A drilling head hangs on two track rollers that run along the top of its arm. Each roller needs a pin that carries it and also lets the fitter raise or lower that end of the head by 1 mm either way.

Datum: the axis of the saddle's two bores, and the front boss against which the roller's inner ring must be held. Distances run rearward.

- Front bore: 20 mm, from -20.5 to 0.
- Roller: bore 25, width 25, from 0 to 25. Its inner ring stands still.
- Rear bore: 30 mm, from 27.5 to 80.5, open and within reach from behind.
- An M10 set screw presses from the side at 64.5.

The roller is already in its slot when the pin goes in, by hand from the rear. The clamp pulls the saddle down with 22 kN, nearer one roller: 22 x 260/320 plus half the head's 4.7 kN puts 20 kN on it.

Each machine has two, so 240 a year.

To shift the roller's height without moving the bores, I make the pin eccentric: its two ends share one axis, and the roller's seat lies 1 mm off it. Turning the pin moves the roller up or down by 1 mm.

The diameters grow toward the rear, 20, 25 and 30 mm. Even with the offset, each step passes through the bore behind it, so the pin slides in from the back through the waiting roller. The 30 mm shoulder then holds the inner ring against the front boss.

C45 is strong enough unhardened. If the front end takes two thirds of the 20 kN, about 10 mm out, its 20 mm section bends to 13,300 x 10 / 785 = 169 N/mm².

The pin is turned about two centres, and the seat is ground to a slip fit. It is 108 mm long and stands 8 mm out of the saddle. A 4 mm slot in that end takes the tool that turns it, and the set screw bears on the plain 30 mm part.

The part in CadQuery (millimetres):

```python
"""Roller pin. z runs rearward, with the front boss at z = 1.5; the roller's seat is on x = 0, and the bores' axis at x = 1."""

import cadquery as cq

RUN = 0.05
SNUG = 0.012
ROLLER_THROW = 1
ROLLER_Y = (1.5, 26.5)
LEAD = 0.5

# its ends lie 1 off the roller's seat, to set the head's height
seat_start = ROLLER_Y[0] + 0.5
seat = (
    cq.Workplane("XY", origin=(0, 0, seat_start))
    .circle((25 - SNUG) / 2)  # g6
    .extrude(ROLLER_Y[1] - seat_start)
    .faces("<Z")
    .chamfer(LEAD)
)

shank = (
    cq.Workplane("XY", origin=(ROLLER_THROW, 0, -18))
    .circle((20 - RUN) / 2)
    .extrude(seat_start + 18)
    .faces("<Z")
    .chamfer(LEAD)
)

head = (
    cq.Workplane("XZ", origin=(ROLLER_THROW, 0, 0))
    .polyline([
        (0, ROLLER_Y[1]),
        (15 - RUN / 2, ROLLER_Y[1]),
        (15 - RUN / 2, 89.5),
        (14.5, 90),
        (0, 90),
    ])
    .close()
    .revolve(360, (0, 0), (0, 1))
)

slot = cq.Workplane("XY", origin=(0, 0, 85)).box(40, 4, 5, centered=(True, True, False))

result = seat.union(shank).union(head).cut(slot)
```
